Smoke from two scrap boxes under a laser cutter's bed has to reach one 150 mm extraction hose at the rear. Measured forward from the rear cover's inner face, the boxes' centres lie at 1130 and 2470 mm. Each box is 280 mm wide inside and 160 mm high, and ends open against the duct's side; a slotted guard of 236 x 150, slotted over 220 x 130, will be welded over each inlet. The duct lies on frame ties at 40, 460 and 1800 mm, with 161 mm of height below the hoppers and 188 mm of width between the boxes' ends and the legs. Its rear end presses on a 5 mm foam gasket on the cover, to be squeezed by about a third. Its front end gets a welded cap. The air is warm and smoky, with fine dust. 200 are needed a year.

A square tube gives the duct four straight walls and no long seam to seal. I take S235 tube of 160 x 160 with 2 mm walls, rolled to order because stock walls are thicker at this size: it fills the 161 mm height and leaves 28 mm beside the legs. Its bore, 156 mm square, is about 24,300 mm², more than the 17,700 mm² of a 150 mm hose.

The tube is sawn to 2,636.6 mm. Its rear end stands 3.4 mm from the cover, which squeezes the 5 mm gasket by 1.6. Its front end lies 60 mm beyond the front window, leaving whole tube for the cap.

Two windows are milled in one wall, centred on the boxes. Each is 220 x 130 with 10 mm corners, the same as the guard's slotted field, so the guard overlaps it by 8 mm at the ends and 10 mm above and below for welding. The other three walls stay whole.

CAD program (CadQuery, mm):

```python
"""Fume duct. The origin is the tube's middle; x points away from the boxes, y to the rear and z up.

The y constants count from the machine's front; FRAME_Y1 is the rear cover's inner face.
"""

import cadquery as cq

SHEET = 2
FRAME_Y1 = 3410
STATIONS = (270, 1610, 2950, 3370)  # cross beams, legs and ties
BAYS = ((STATIONS[0] + STATIONS[1]) / 2, (STATIONS[1] + STATIONS[2]) / 2)
DUCT, DUCT_WINDOW = 160, (220, 130, 10)
GASKET_T = 5
GASKET_SQUEEZE = 1.6
DUCT_Y0 = 770
DUCT_Y1 = FRAME_Y1 - GASKET_T + GASKET_SQUEEZE


def hollow_section(w, h, wall, length):
    outer = cq.Workplane("XY").box(w, length, h).edges("|Y").fillet(2 * wall)
    inner = cq.Workplane("XY").box(w - 2 * wall, length, h - 2 * wall).edges("|Y").fillet(wall)
    return outer.cut(inner)


duct = hollow_section(DUCT, DUCT, SHEET, DUCT_Y1 - DUCT_Y0)

width, height, radius = DUCT_WINDOW
window = cq.Workplane("XY").box(DUCT / 2, width, height).edges("|X").fillet(radius)
for y in BAYS:  # a window into each scrap box
    duct = duct.cut(window.translate((-DUCT / 4, y - (DUCT_Y0 + DUCT_Y1) / 2, 0)))

result = duct
```
